The entry shelf of a stamping die, a mild steel plate 12 mm thick and 346 mm wide, has to be carried with its underside 53 mm above the top of the lower shoe. Measured from the shoe's end, the shelf starts 26 mm inside it and reaches 100 mm beyond it, and the die plate leaves a strip of shoe 28 mm wide to stand on. Shelf and strip guides weigh about 6.6 kg, so 65 N acts 39 mm beyond the shoe's end; shelf and shoe can be drilled to suit, and a single support is wanted this year.

One solid bar under the shelf is the simplest support: S235, milled all round to 26 × 240 × 53 mm. Its thickness of 26 mm brings its outer face flush with the shoe's end, as far out under the overhang as it can stand, and leaves 2 mm to the die plate, so the two need no fitting.

Three plain 11 mm holes run right through, 95 mm apart. Long M10 screws pass through shelf and bar into the shoe, so one set of screws holds both pieces and the bar needs no threads. Each hole has 7.5 mm of steel on either side.

The overhanging weight tries to tip the shelf and bar about the shoe's end. The screws stand 13 mm inside it, so they pull with 65 × 39 / 13 = 195 N between them, which is little for three M10.

The model, in build123d:

```python
"""Shelf riser.

The origin is the middle of its foot, on top of the shoe and 13 mm inside the shoe's end; x points out of the die.
SHELF_X is measured from the middle of the shoe.
"""

from build123d import *

SHOE_L = 1270
SHOE_T = 50
PARALLEL_H = 100
SUB_T = 32
DIE_T = 35
SHOE_TOP = PARALLEL_H + SHOE_T
SUB_TOP = SHOE_TOP + SUB_T
DIE_FACE = SUB_TOP + DIE_T
SHELF_X, SHELF_T, SHELF_TOP = (609, 735), 12, DIE_FACE - 2
RISER_W, RISER_SCREW_Y = 240, (-95, 0, 95)
RISER_T, RISER_H = SHOE_L / 2 - SHELF_X[0], SHELF_TOP - SHELF_T - SHOE_TOP
METRIC = {4: (0.7, 4.5, 7, 3, 8), 5: (0.8, 5.5, 8.5, 4, 10), 6: (1, 6.6, 10, 5, 11), 8: (1.25, 9, 13, 6, 15),
          10: (1.5, 11, 16, 8, 18), 12: (1.75, 13.5, 18, 10, 20), 20: (2.5, 22, 30, 17, 33)}
BASE = (Align.CENTER, Align.CENTER, Align.MIN)


def bores(places, d, z0, z1):
    if places:
        with Locations(*[(x, y, min(z0, z1)) for x, y in places]):
            Cylinder(d / 2, abs(z1 - z0), align=BASE, mode=Mode.SUBTRACT)


with BuildPart() as riser:
    Box(RISER_T, RISER_W, RISER_H, align=BASE)
    bores([(0, y) for y in RISER_SCREW_Y], METRIC[10][1], 0, RISER_H)

result = riser.part
```
